A radio receiver, 12 x 18 x 4 mm and 1 g, has to hang under the top plate at the tail of a quadcopter. The same part gives both side panels something to screw into.

Datum: craft's middle, x toward the tail, z from the ground.
- Top plate: 2 mm thick, underside at z 39, with 2.2 mm holes at x 70, y ±12.2.
- A battery strap passes in front, up to x 60.
- The video unit's lid is at z 30, gets hot and needs air above it.
- Panel screws: 2.2 mm tapping, one from each side at x 65.5, z 35.7. The panels' bosses stop at y ±15.2, and the screw tips reach in to y ±10.2.
- The receiver's leads leave toward the nose and the tail. It is stuck down with foam tape.

The part must stay on the plate when the plate is lifted off. Loads are small: the panels' pull in a tumble, and vibration. Yearly need: 3,000.

Soft pegs solve the fixing: at 2.4 mm they squeeze into the plate's 2.2 mm holes and hold without a screw. That points to TPU, which also damps vibration and takes a tapping screw. The tray is injection moulded.

It is a block 12.5 mm long, from x 61 to 73.5, just behind the strap. At 30.4 mm wide it fills the space between the panels' bosses. Its 6 mm height leaves 3 mm of air over the video unit.

A 19 mm wide channel runs through it lengthwise, open at both ends for the leads and for air. Over its 1.2 mm floor it is 4.8 mm deep, enough for the receiver and its tape. The channel's walls lean 5°, so that the mould halves can shut along them.

The side walls are more than 5 mm thick to give the panel screws their grip. Their pilot holes are 1.7 mm and run through into the channel, while the screw tips stop just short of it.

The part in build123d (millimetres):

```python
"""Receiver tray. A channel, open at both ends for the receiver's leads and for air. The mould parts along its leaning walls.

x and y are the craft's; z = 0 is the tray's underside, 33 mm above the ground."""

from build123d import *

BOTTOM_T = 2.5
ARM_T = 5
MID_T = 2
TOP_T = 2
BAY = 22
BOTTOM_Z = 7.5
ARM_Z = BOTTOM_Z + BOTTOM_T
MID_Z = ARM_Z + ARM_T
DECK_Z = MID_Z + MID_T
TOP_Z = DECK_Z + BAY
SHUT_OFF = 5


def pair(x, y):
    return [(x, -y), (x, y)]


LEAD_IN = 0.3
PANEL_SCREW = (65.5, 35.7)
TRAY_X, TRAY_W, TRAY_H, TRAY_POCKET, TRAY_FLOOR = (61, 73.5), 30.4, 6, 19, 1.2  # hangs under the top plate, behind the rear strap; air passes between it and the video unit
TRAY_Z, TRAY_PEGS, PEG_D = TOP_Z - TRAY_H, pair(70, 12.2), 2.4  # soft pegs, tight in the top plate
UP = (Align.CENTER, Align.CENTER, Align.MIN)


def tray_pilots(reach=0):
    x, z = PANEL_SCREW
    return [Location((x, j * (TRAY_W / 2 + reach), z - TRAY_Z), (90 * j, 0, 0)) * Cylinder(1.7 / 2, 6.2 + reach, align=UP, mode=Mode.PRIVATE) for j in (-1, 1)]


front, back = TRAY_X
with BuildPart() as tray:
    with BuildSketch(Plane.XY.offset(TRAY_H)):
        with Locations(((front + back) / 2, 0)):
            RectangleRounded(back - front, TRAY_W + 0.08, 1.5)
    extrude(amount=-TRAY_H, taper=0.8)
    with BuildSketch(Plane.XY.offset(TRAY_FLOOR)):
        with Locations(((front + back) / 2, 0)):
            Rectangle(back - front + 2, TRAY_POCKET)
    extrude(amount=TRAY_H, taper=-SHUT_OFF, mode=Mode.SUBTRACT)
    with Locations(*((x, y, TRAY_H) for x, y in TRAY_PEGS)):
        Cylinder(PEG_D / 2, TOP_T - 0.2, align=UP)
    chamfer(tray.edges().group_by(Axis.Z)[-1], LEAD_IN)
    add(tray_pilots(1), mode=Mode.SUBTRACT)

result = tray.part
```
